Inside a robot's palm, this piece holds a finger's knuckle hinge and its gearmotor, and swings sideways to spread the finger. Datum is the knuckle's centre. Below, it rests on a bush face at 7.8 mm and turns on an M2.5 shoulder screw. Behind, a 3 mm dowel at 31.5 mm is moved by a lever whose top lies 6.97 mm below datum; a roof lies 6.4 mm above, and the space ends at 34.3 mm radius. The hinge's two bushes, 6.02 mm thick, start 4.4 mm either side and stop at 6.4, where their 6.6 mm heads begin. Between them turns a bevel wheel 13.1 mm across, from 1.6 to 4.3 mm right of datum as seen toward the fingertip. The gearmotor is 18 mm long, 13 mm round with 12.2 mm flats, its face 11.1 mm behind datum; its pinion bush has a 5.52 mm shank and, in front, a 7.3 mm flange 0.5 thick. Neighbouring knuckles are 20 mm apart. A fingertip load can bend or twist the piece with 1.8 N m. Yearly need: 600.

The screw is too slender to take 1.8 N m, so the tail does it. I make the tail a block from 6.94 below to 6.37 above datum, which slides between lever and roof with 0.03 mm at each face. It ends in an arc of 34 mm about the pivot and holds the dowel in a 2.98 press bore.

Between ball and tail, only two rails fit beside the gearmotor, 1.2 mm thick at the middle and 6.4 high. Twist bends them in opposite directions: about 134 N each over an 18.2 mm window gives 134 × 9.1 × 3.2 / 16 = 244 MPa. I choose 42CrMo4, as aluminium would twist three times as far.

The front is a ball of 8.3 mm radius, flattened at 7.8 below. Its slot keeps a 2.4 mm floor for the M2.5 thread, opened on one side for the bevel wheel. Turning gives the round body and, bored from the front, the pinion bush's seat; milling from four sides does the rest.

CAD program (build123d, mm):

```python
"""Knuckle carrier. Carries a finger's MCP drive, and swings inside the palm about the ball's centre."""

import math
from collections import namedtuple
from build123d import *

KNUCKLE_Z = 5
Motor = namedtuple("Motor", "name d length stator_d stack ohms rated peak grams")  # torques in N m
MOTOR_A = Motor("A", 10, 6, 7.4, 2.6, 32, 0.001, 0.0026, 2.4)
MOTOR_B = Motor("B", 12, 6.8, 9, 3.3, 9.6, 0.002, 0.0052, 4)
MOTOR_C = Motor("C", 12, 10, 9, 6.5, 3.8, 0.0035, 0.0094, 6)
Drive = namedtuple("Drive", "name motor teeth module efficiency box_d box_flats box_l nose_l socket grams")  # teeth: sun, planet, ring
DRIVE_A = Drive("A", MOTOR_A, (12, 20, 52), 0.16, 0.73, 11, 10.2, 5, 0, 1.5, 2.8)
DRIVE_B = Drive("B", MOTOR_B, (12, 20, 52), 0.2, 0.73, 13, 12.2, 5.6, 0, 1.5, 4.4)
DRIVE_C = Drive("C", MOTOR_C, (12, 20, 52), 0.2, 0.73, 13, 12.2, 8, 0, 2.5, 6.4)
LEAD_ROOM = 0.2  # left free behind the motor
SEAT_PLAY = 0.04  # on the diameter of a bonded seat
Hinge = namedtuple("Hinge", "name module slot tongue hub neck hexagon journal seat cap wall_front wall_back flat waist socket flange magnet cup")
SMALL = Hinge("small", 0.35, 3.5, 1.25, 3.0, 2.6, 3.5, 3, 5, 6, 5.9, 8.9, 3.7, 5.3, DRIVE_B.socket, 6.5, 4.9, 6.5)
LARGE = Hinge("large", 0.425, 4.4, 1.55, 3.8, 3.3, 4.5, 4, 6, 7, 7.1, 11.1, 4.3, 6.4, DRIVE_C.socket, 7.7, 6.1, 8.1)
THUMB_HINGE = SMALL._replace(cap=7)
JOURNAL_L = 2
PINION_BUSH, BUSH_FLANGE = (4, 5.5), 0.5  # it takes the tooth force off the reducer, and the pinion's thrust on its flange
COLLAR_SINK = 0.2  # the pinion's collar stands so far in the seat of that flange
FLANGE_SEAT = BUSH_FLANGE + COLLAR_SINK
KNUCKLE_BALL = 8.3
THUMB_MCP_BALL = 8.5
SLOT_CORNER = 1.5
WINDOW_CORNER = 1
LEAD_IN = 0.3
RAIL = {DRIVE_A: 6.3, DRIVE_B: 7.3, DRIVE_C: 7.3}  # outer radius of a frame round that drive
PRESS = 0.02
THUMB_RING_D = 10  # the flat ring round the knuckle's cap
FLOOR_TOP = -3.5
PIVOT_FLANGE = (7, 0.7)
STUD_D = 2.5
CARRIER_STEP, WHEEL_WAY = -5.4, (-4.8, -1.7)  # the slot's floor; (x, y) where it opens for the bevel wheel
CARRIER_RAIL = 3.2  # half the height of the rails beside the drive, whose edges end in lands 0.4 wide
TAIL_PIN_AT = 31.5
TAIL_PIN_D = 3
TAIL_END = 34
TAIL_RADIUS, TAIL_HALF, TAIL_LEAD_IN, SLIDE_PLAY = 7.8, 6, 1.8, 0.03
LEVER_THICK = 1.5
LEVER_Z = FLOOR_TOP + SLIDE_PLAY
ROOF_UNDER = 11.4
CUT, KEEP = Mode.SUBTRACT, Mode.INTERSECT
FAR = 200
ACROSS = {"x": Plane.YZ, "y": Plane(origin=(0, 0, 0), x_dir=(0, 0, 1), z_dir=(0, 1, 0)), "z": Plane.XY}  # sketch axes: (y, z), (z, x), (x, y)


def both(size):
    return (-size, size)


def block(xs, ys, zs, mode=Mode.ADD):
    """A box between the given limits."""
    with Locations(tuple((a + b) / 2 for a, b in (xs, ys, zs))):
        Box(*(abs(b - a) for a, b in (xs, ys, zs)), mode=mode)


def prism(outline, axis, span, mode=Mode.ADD):
    """A sketch extruded along an axis between two limits."""
    extrude(ACROSS[axis].offset(min(span)).location * outline, abs(span[1] - span[0]), dir=ACROSS[axis].z_dir, mode=mode)


def disc(d, *centres):
    with BuildSketch() as sketch:
        with Locations(*(centres or [(0, 0)])):
            Circle(d / 2)
    return sketch.sketch


def panel(us, vs, corner=0):
    with BuildSketch() as sketch:
        with Locations((sum(us) / 2, sum(vs) / 2)):
            Rectangle(abs(us[1] - us[0]), abs(vs[1] - vs[0]))
        if corner:
            fillet(sketch.vertices(), corner)
    return sketch.sketch


def figure(points, corner=0):
    with BuildSketch() as sketch:
        with BuildLine():
            Polyline(*points, close=True)
        make_face()
        if corner:
            fillet(sketch.vertices(), corner)
    return sketch.sketch


def closed(profile):
    """A profile brought in to the axis at both ends."""
    return [(profile[0][0], 0), *profile, (profile[-1][0], 0)]


def lathe(profile, axis="x", mode=Mode.ADD):
    """A profile of (length, radius) revolved about x or z."""
    plane = Plane.XY if axis == "x" else Plane(origin=(0, 0, 0), x_dir=(0, 0, 1), z_dir=(0, 1, 0))
    revolve(plane.location * figure(profile), Axis.X if axis == "x" else Axis.Z, mode=mode)


def ball(radius, x=0, mode=Mode.ADD):
    with Locations((x, 0, 0)):
        Sphere(radius, rotation=(90, 0, 0), mode=mode)


def lead_in(d, at, into):
    """The chamfer at the mouth of a bore; into is the way that the bore runs."""
    with Locations(Plane(origin=Vector(at) - Vector(into) * LEAD_IN, z_dir=into)):
        Cone(d / 2 + 2 * LEAD_IN, d / 2 - LEAD_IN, 3 * LEAD_IN, align=(Align.CENTER, Align.CENTER, Align.MIN), mode=CUT)


def cheek(radius, d):
    """How far from a ball's middle its surface is d across."""
    return round(math.sqrt(radius ** 2 - d ** 2 / 4), 1)


THUMB_CHEEK = cheek(THUMB_MCP_BALL, THUMB_RING_D)  # the same at both of the thumb's hinges
TRIM = 0.3


def window_span(h, drive):
    return (-h.wall_back - drive.box_l - drive.motor.length - LEAD_ROOM, -h.wall_back)


def neck_start(h, radius):
    """Behind the ball's centre by so much the frame is milled flat."""
    return round(math.sqrt(radius ** 2 - h.slot ** 2 - h.flat ** 2), 1)


def ladder_profile(h, radius, drive, tail):
    """(x, radius) of an open frame's turned body, from the ball's centre back to its tail."""
    shoulder = 0.3 - h.wall_front
    return [(0, h.waist), (shoulder, h.waist), (shoulder, RAIL[drive]), (tail, RAIL[drive])]


def seat_mouth(h, radius):
    return min(cheek(radius, h.cap), THUMB_CHEEK if h is THUMB_HINGE else FAR)


def head(h, radius, floor=-FAR):
    """Slot, caps' seats and pinion's seat of a ball at the origin."""
    for side in (1, -1):
        lead_in(h.cap, (0, side * seat_mouth(h, radius), 0), (0, -side, 0))
        prism(disc(h.cap), "y", (side * (h.slot + JOURNAL_L), side * FAR), CUT)
    prism(panel((-h.wall_front, FAR), both(h.slot), SLOT_CORNER), "z", (floor, FAR), CUT)
    prism(disc(PINION_BUSH[1]), "x", (-h.wall_back - 1, FAR), CUT)
    prism(disc(h.flange), "x", (-h.wall_front - FLANGE_SEAT, FAR), CUT)
    prism(disc(h.seat), "y", both(FAR), CUT)


def ladder(h, radius, drive, tail, floor=-FAR):
    """A ball head at the origin, and behind it two rails with the drive's window between them."""
    with BuildPart() as frame:
        lathe([(0, 0), *ladder_profile(h, radius, drive, tail), (tail, 0)])
        ball(radius)
        for side in (1, -1):
            block((-FAR, -neck_start(h, radius)), both(FAR), (side * h.flat, side * FAR), CUT)
        head(h, radius, floor)
        prism(panel(window_span(h, drive), both((drive.box_flats + SEAT_PLAY) / 2), WINDOW_CORNER), "z", both(FAR), CUT)
    return frame.part


BELLY = FLOOR_TOP + PIVOT_FLANGE[1] - KNUCKLE_Z
TAIL_START = window_span(LARGE, DRIVE_C)[0] - 0.1
TAIL_FACES = (LEVER_Z + LEVER_THICK + SLIDE_PLAY - KNUCKLE_Z, ROOF_UNDER - SLIDE_PLAY - KNUCKLE_Z)
TAIL_PROFILE = [(TAIL_START, RAIL[DRIVE_C]), (TAIL_START, TAIL_RADIUS), (TAIL_LEAD_IN - TAIL_END - TRIM, TAIL_RADIUS), (-TAIL_END - TRIM, TAIL_RADIUS - TAIL_LEAD_IN)]


def tail_plan():
    """Plan of a tail, which narrows behind the drive, and ends in an arc about the pivot."""
    with BuildSketch() as sketch:
        add(figure([(-TAIL_END, -TAIL_HALF), (TAIL_START, -RAIL[DRIVE_C]), (TAIL_START, RAIL[DRIVE_C]), (-TAIL_END, TAIL_HALF)]))
        Circle(TAIL_END, mode=KEEP)
    return sketch.sketch


def wheel_way():
    return panel((WHEEL_WAY[0], 20), (-LARGE.slot, WHEEL_WAY[1]), WINDOW_CORNER)


with BuildPart() as tail:
    lathe(closed(TAIL_PROFILE[1:]))
    prism(tail_plan(), "z", TAIL_FACES, KEEP)
with BuildPart() as carrier:
    add(ladder(LARGE, KNUCKLE_BALL, DRIVE_C, TAIL_START, CARRIER_STEP))
    for side in (1, -1):
        block((-FAR, -LARGE.wall_back), both(FAR), (side * CARRIER_RAIL, side * FAR), CUT)
    add(tail.part)
    block(both(FAR), both(FAR), (-FAR, BELLY), CUT)
    prism(wheel_way(), "z", (-FAR, 0), CUT)
    prism(disc(STUD_D), "z", (-FAR, 0), CUT)
    prism(disc(TAIL_PIN_D - PRESS, (-TAIL_PIN_AT, 0)), "z", both(FAR), CUT)

result = carrier.part
```
